The deck is the work surface on top of a wafer-coating machine: it covers a cabinet 760 mm square, wiped with alcohol, and bears a hand leaning with 100 N on its front edge, up to 130 in front of the eight posts that are joined to its underside at 1118 above the floor. With the chamber's axis as datum, a round lid of 362 sinks into the deck's middle, and a lift column of 40 rises 304 away toward the rear right corner; the column's guide below has four M5 screws with heads of 9.5 on a circle of 72, two of them in line with the chamber, which must be reached from above. A liner is joined under the edge round the column, the front panel's top lies at 1080, and we build 40 a year.

A surface that is leaned on and wiped wants one piece without screw heads. I fold it as a tray from 2 mm stainless 304, laser-cut first, with the posts welded beneath.

A 100 N push 130 past the posts gives 13 Nm. Spread over about 260 of sheet, whose modulus is 260 × 2² / 6 = 173 mm³, that is 75 MPa, which 304 bears. A skirt of 22 on all four sides stiffens the edge; it ends at 1098, 18 above the front panel.

The round opening is 400, leaving 19 round the lid for a cloth.

The column's cut-out is 150 long, pointing at the chamber, by 108 wide, with corners of 16. It begins 263 from the axis, just inside the nearest guide screw's head, so all four screws take a key from above. Between it and the round opening 63 of sheet remain.

The part in CadQuery (millimetres):

```python
"""Deck, drawn upside down: the chamber's axis is x = y = 0, and +y points to the machine's front."""

import math

import cadquery as cq

HALF = 380  # half the centre cabinet's width and depth
SHEET = 2  # inside bend radius: one thickness
DECK_SKIRT, DECK_OPENING = 22, 400
CUTOUT = (150, 108)
CUTOUT_R = 338
CUTOUT_CORNER = 16
ARM_ANGLE = 45

# A tray with its outer face on z = 0 and flanges toward +z. The front and rear walls run the full width and close the corners.
outer, gap = 2 * SHEET, 0.4
flat = HALF - outer
deck = cq.Workplane("XY").box(2 * flat, 2 * flat, SHEET, centered=(True, True, False))

diagonal = math.sqrt(0.5)
bend = (
    cq.Workplane("XZ")
    .moveTo(flat, 0)
    .threePointArc((flat + outer * diagonal, outer - outer * diagonal), (HALF, outer))
    .lineTo(HALF - SHEET, outer)
    .threePointArc((flat + SHEET * diagonal, outer - SHEET * diagonal), (flat, SHEET))
    .close()
    .extrude(flat, both=True)
)
for angle in (0, 90, 180, 270):
    deck = deck.union(bend.rotate((0, 0, 0), (0, 0, 1), angle))

middle = HALF - SHEET / 2
long_walls = (
    cq.Workplane("XY", origin=(0, 0, outer))
    .pushPoints([(0, middle), (0, -middle)])
    .rect(2 * HALF, SHEET)
    .extrude(DECK_SKIRT - outer)
)
short_walls = (
    cq.Workplane("XY", origin=(0, 0, outer))
    .pushPoints([(middle, 0), (-middle, 0)])
    .rect(SHEET, 2 * (HALF - SHEET - gap))
    .extrude(DECK_SKIRT - outer)
)
deck = deck.union(long_walls).union(short_walls)

opening = cq.Workplane("XY").circle(DECK_OPENING / 2).extrude(SHEET)
window = (
    cq.Workplane("XY")
    .box(*CUTOUT, SHEET, centered=(True, True, False))
    .edges("|Z")
    .fillet(CUTOUT_CORNER)
    .translate((CUTOUT_R, 0, 0))
    .rotate((0, 0, 0), (0, 0, 1), -ARM_ANGLE)
)
deck = deck.cut(opening).cut(window)

result = deck
```
